This spring sits between the motor linkage and the foot of a powered prosthesis. It passes on all the ankle's torque, softens heel strike, and its stretch serves as the torque measurement.

- It joins two pins, 108.3 mm apart at rest.
- Each pin carries a round anchor, 26 mm across, whose end lies 37 mm from the pin. The anchors are grooved to suit the coil, which screws on and is bonded.
- Pull: 3.8 kN at every hard step, up to 5.2 kN at the overload stop.
- Stretch at 3.8 kN: 5.5 to 7.5 mm. Stretch at the stop: 8.2 mm.
- It is also squeezed by up to 5.2 mm and must not close up.
- The room round it is 36 mm wide.
- Street dirt and splashes.
- 60 a year.

Load and room leave little choice of wire. On a mean diameter of 27, wire of 8 mm makes a coil 35 across, which fits the 36 mm room. Its shear stress at 3.8 kN is about 760 MPa. Wire of 6 mm would see more than twice that, and 10 mm wire would be 37 across.

Such a stress, repeated at every step, calls for chrome-silicon spring steel, wound, hardened, shot-peened and preset. First coils still need a fatigue test.

This steel rusts in splashes, and at such a stress a rust pit can start a crack. So the whole coil gets a zinc-flake coat, about 0.01 mm thick, after peening and presetting. The coat is of a kind that cures at about 200 °C, as much more heat would undo part of the peening, and has no lubricant in it, so that the bond in the anchors holds. Electroplated zinc won't do, nor may the wire be cleaned in acid first, as either can make so hard a wire brittle.

The pitch is 10.6 mm, which leaves 2.6 between turns. Of the 34.3 mm between the anchors, 3.2 turns are free. Their gaps add up to 8.4 mm, so a 5.2 mm squeeze does not close them. The rate is about 2,054 / 3.23 = 635 N/mm, or 6 mm of stretch at 3.8 kN.

Six turns in all leave about 1.4 on each anchor, enough for one full turn of grip. The ends are plain, because the grooves hold the wire.

CAD program (CadQuery, mm):

```python
"""Coil spring. The origin is the centre of one pin, and z runs toward the other."""

import math
import cadquery as cq

FRAME_PITCH = 63  # toes-down tilt, as drawn, of the foot's frame, which holds the lower pin
SPRING_ARM, SPRING_ANGLE = 40, 230
FOREFOOT = (123.5, -27.5)  # the lower pin from the ankle axis, along the frame's base and square to it


def polar(radius, angle):
    return radius * math.cos(math.radians(angle)), radius * math.sin(math.radians(angle))


def turned(point, angle):
    c, s = polar(1, angle)
    return point[0] * c - point[1] * s, point[0] * s + point[1] * c


SPRING_PIN = polar(SPRING_ARM, SPRING_ANGLE)
FOREFOOT_PIN = turned(FOREFOOT, -FRAME_PITCH)
SPRING_LENGTH = math.dist(SPRING_PIN, FOREFOOT_PIN)
WIRE, COIL_MEAN, COIL_PITCH, COIL_TURNS = 8, 27, 10.6, 6  # the wire without its zinc-flake coat, which adds 0.01 all round
COIL_START = (SPRING_LENGTH - COIL_TURNS * COIL_PITCH) / 2


def coil_line(first, turns):
    """The wire's centre line, over so many turns, from so many turns past the coil's start."""
    return cq.Wire.makeHelix(
        COIL_PITCH, turns * COIL_PITCH, COIL_MEAN / 2, center=cq.Vector(0, 0, COIL_START + first * COIL_PITCH)
    )


line = coil_line(0, COIL_TURNS)
coil = (
    cq.Workplane("XZ")
    .center(COIL_MEAN / 2, COIL_START)
    .circle(WIRE / 2)
    .sweep(line, isFrenet=True)
)

result = coil
```
